This is the left front leg of a black toy spider, which should look thin and jointed but is one rigid limb. Its datum is the hip centre, with x outward, y rearward and z up. There the body offers a split spherical seat of 5.8 mm, closed after the leg is in, and below it an upright slot 2.55 mm wide and 4.4 mm deep, turned 15° from the x axis, to stop twisting. A drive link, 10.35 mm inward, has a 2.95 mm hole that moves 1.7 mm fore and aft and 3.1 mm up and down each way, 88 times a minute. At mid stroke the toe belongs at (21.5, −30, −6.5), and it must take 1 N upward. Yearly need: 100,000.

The leg has to swing and lift at once, so it pivots on a 5.6 mm ball. Inward, a tail tapers from 4.3 to 1.6 mm and ends in a 2.8 mm ball. At 10.65 mm it is 0.3 mm longer than the distance to the link, because it draws back as it swings. The link gives about 9° of swing and 17° of lift each way. A 2.4 mm pin under the hip runs in the slot.

ABS takes the gloss and is moulded in one piece. The limb rises to a knee 17.5 mm above the hip, then steps down through two knuckles and an ankle to the toe. Each length swells to a knuckle, and the next starts 0.45 mm further on from a thinner root, which looks like a joint. The mould's parting follows the bends.

Strength is no issue: at the 3.6 mm neck beside the hip ball, 1 N × 36 mm gives 36 / 4.6 = 7.8 MPa. The toe ends in a 0.9 mm radius, so it is not sharp.

CAD program (CadQuery, mm):

```python
"""First leg left."""

import math
import cadquery as cq

LEAD_IN = 0.3
HIP_X = 18
LEG = [(7, 0, 0), (5.5, -10.5, 17.5), (8, -19.5, 16.5), (13, -26.5, 10), (18, -27.5, -0.5), (21.5, -30, -6.5)]
LEG_BENDS = [2.7, 2.7, 3.5, 2.6, 1.9]
LEG_RADII = [(2.4, 2.15, 2), (1.7, 1.85, 1.95), (1.55, 1.6, 1.65), (1.3, 1.25, 1.5), (1.3, 1.35, 0.9)]
KNUCKLE_STEP = 0.45
BALL_D, NECK_D, NECK_LENGTH = 5.6, 3.6, 2.4
TAIL_D, TAIL_BALL_D, TAIL_TIP = (4.3, 1.6), 2.8, 0.6        # a tail tapers from the hip to its own small ball, which ends in a flat
HIP_PIN = (2.4, 4.1)
LINK_X = 7.65
TAIL_SPARE = 0.3           # a tail draws back as it swings, and its ball stays 0.7 inside the hole
TAIL_LENGTH = HIP_X - LINK_X + TAIL_SPARE


def add_limb(body, points, bends, radii, seam, neck):
    """A jointed limb: turned lengths along a bent line. Each swells to a round knuckle, and the next steps down from it."""
    points = [cq.Vector(*p) for p in points]
    ways = [(after - before).normalized() for before, after in zip(points, points[1:])]
    at, radius = points[0], neck
    for k, way in enumerate(ways):
        bend = bends[k] if k < len(bends) else None
        angle = way.getAngle(ways[k + 1]) if bend else 0
        reach = bend * math.tan(angle / 2) if bend else 0
        length = (points[k + 1] - at).Length - reach

        root, belly, knuckle = radii[max(k - 1, 0)]
        start, end = KNUCKLE_STEP * (k > 1), length - (0 if bend else knuckle)
        if k:
            waist = [(end - 1.6, min(belly, knuckle - 0.2))] if bend and end > 6 else []
            knots = [(start, root), ((start + end - 1.6) / 2, belly), *waist, (end, knuckle)]
        else:
            knots = [(0, neck), (min(end, 2), root), (end, root)][:2 + (end > 2)]

        outline = cq.Workplane(cq.Plane(at, way, way.cross(seam))).lineTo(0, radius)
        if start:
            outline = outline.lineTo(*knots[0])
        outline = outline.spline(
            knots[1:],
            tangents=[(1, 0)] * len(knots),
            parameters=[run for run, _ in knots],
            scale=False,
            includeCurrent=True,
        )
        if bend:
            outline = outline.lineTo(end, 0)
        else:
            half = knuckle * math.sqrt(0.5)
            outline = outline.threePointArc((end + half, half), (length, 0))
        body = body.union(outline.close().revolve(360, (0, 0, 0), (1, 0, 0)))

        at, radius = at + way * length, knots[-1][1]
        if bend:
            way_out = ways[k + 1]
            about = way.cross(way_out).normalized()
            centre = at + about.cross(way) * bend
            plane = cq.Plane(at, seam, way)
            body = body.union(
                cq.Workplane(plane)
                .circle(radius)
                .revolve(math.degrees(angle), plane.toLocalCoords(centre), plane.toLocalCoords(centre + about))
            )
            at = points[k + 1] + way_out * reach
            # the seam turns with the bend
            seam = seam - (way + way_out) * (seam.dot(way_out) / (1 + way.dot(way_out)))
    return body


# A leg about the centre of its hip ball
tail = cq.Workplane(
    obj=cq.Solid.makeCone(TAIL_D[0] / 2, TAIL_D[1] / 2, TAIL_LENGTH, cq.Vector(0, 0, 0), cq.Vector(-1, 0, 0))
)
tail_ball = (
    cq.Workplane("YZ", origin=(-TAIL_LENGTH, 0, 0))
    .sphere(TAIL_BALL_D / 2)
    .cut(
        cq.Workplane("YZ", origin=(-TAIL_LENGTH - TAIL_TIP, 0, 0))
        .rect(2 * TAIL_BALL_D, 2 * TAIL_BALL_D)
        .extrude(-TAIL_BALL_D)
    )
)
pin = cq.Workplane("XY").circle(HIP_PIN[0] / 2).extrude(-HIP_PIN[1]).faces("<Z").chamfer(LEAD_IN)

hip = (
    cq.Workplane("YZ")
    .sphere(BALL_D / 2)
    .union(cq.Workplane("YZ").circle(NECK_D / 2).extrude(NECK_LENGTH))
    .union(tail)
    .union(tail_ball)
    .union(pin)
)

result = add_limb(hip, [(NECK_LENGTH, 0, 0), *LEG], LEG_BENDS, LEG_RADII, cq.Vector(0, 1, 0), NECK_D / 2)
```
